The swinging yoke of a bearing heater hangs on a steel tongue that is gripped between two jaws. Design the rear jaw's block.

Datum: on the tongue's rear face, midway between two M10 bolts that stand 32 mm apart vertically and run front to back. The tongue bears on the block over 24 mm of width and 50 mm of height. Behind, at a nominal 27 mm, is a mounting plate 58 mm high. That distance varies, and a shim picked from 0.3 to 1.5 mm takes it up. The plate has a 5.5 mm hole level with the datum, so that block, shim and plate can be joined before the tongue goes in; the screw reaches 9 mm into the block.

To the left the core's leg is 14.5 mm away, to the right a cover 16 mm. The yoke's moment is 130 N m, tilting the tongue front to back. The bolts pull 30 kN each. Below, 30 mm under the datum, is the top of a coil's flange, which ends 1.5 mm to the left of the datum. An M6 earth stud, 16 mm long, must be welded underneath, clear of that flange. Dry room; 400 a year.

The joint must not open under the yoke. Over a face of 24 × 50 mm, 130 N m changes the pressure by 130,000 / (24 × 50² / 6) = 13 N/mm² at the edges, while the bolts press with 60,000 / 1,200 = 50. It stays shut, so the block only has to be solid and parallel.

It measures 27 × 54 × 26 mm. The 26 mm leaves a nominal 1 mm for the shim, inside its range both ways. The 27 mm width clears leg and cover, and 54 mm covers the tongue's height.

I mill it all over from 304: the faces set how the yoke hangs, so they stay bare, and stainless needs no coating there and takes the welded earth stud. The stud stands 6.75 mm to the right of the datum and 13 mm behind it, so that its nut, 11.5 mm over the corners, passes the coil's flange by 2.5 mm. Two 11 mm holes let the M10 bolts pass freely. From the rear comes a blind M5, threaded 12 mm deep in a hole 16 mm deep. It holds the jaw together during assembly and does not break into the tongue's face.

The part in CadQuery (millimetres):

```python
"""Rear hinge block. Origin: at the datum on the tongue's rear face; z points to the rear, and y runs along the block's height."""

import cadquery as cq

CLEAR = {3: 3.4, 4: 4.5, 5: 5.5, 6: 6.6, 8: 9, 10: 11}
TAP_DRILL = {4: 3.3, 5: 4.2, 6: 5, 8: 6.8, 10: 8.5}
POLE = 70
TONGUE_T = 16
BLOCK_L = 27
BLOCK_H = 54
HINGE_BOLT_PITCH = 32
BLOCK_W, BLOCK_THREAD, BLOCK_DRILLED, SHIM_T = (POLE - TONGUE_T) / 2, 12, 16, 1
REAR_BLOCK_W = BLOCK_W - SHIM_T

block = (
    cq.Workplane("XY")
    .box(BLOCK_L, BLOCK_H, REAR_BLOCK_W, centered=(True, True, False))
    .faces(">Z")
    .workplane(origin=(0, 0, 0))
    .pushPoints([(0, -HINGE_BOLT_PITCH / 2), (0, HINGE_BOLT_PITCH / 2)])
    .hole(CLEAR[10])
    .faces(">Z")
    .workplane(origin=(0, 0, 0))
    .hole(5, BLOCK_THREAD)  # M5
    .faces(">Z")
    .workplane(origin=(0, 0, 0))
    .hole(TAP_DRILL[5], BLOCK_DRILLED)
)

result = block
```
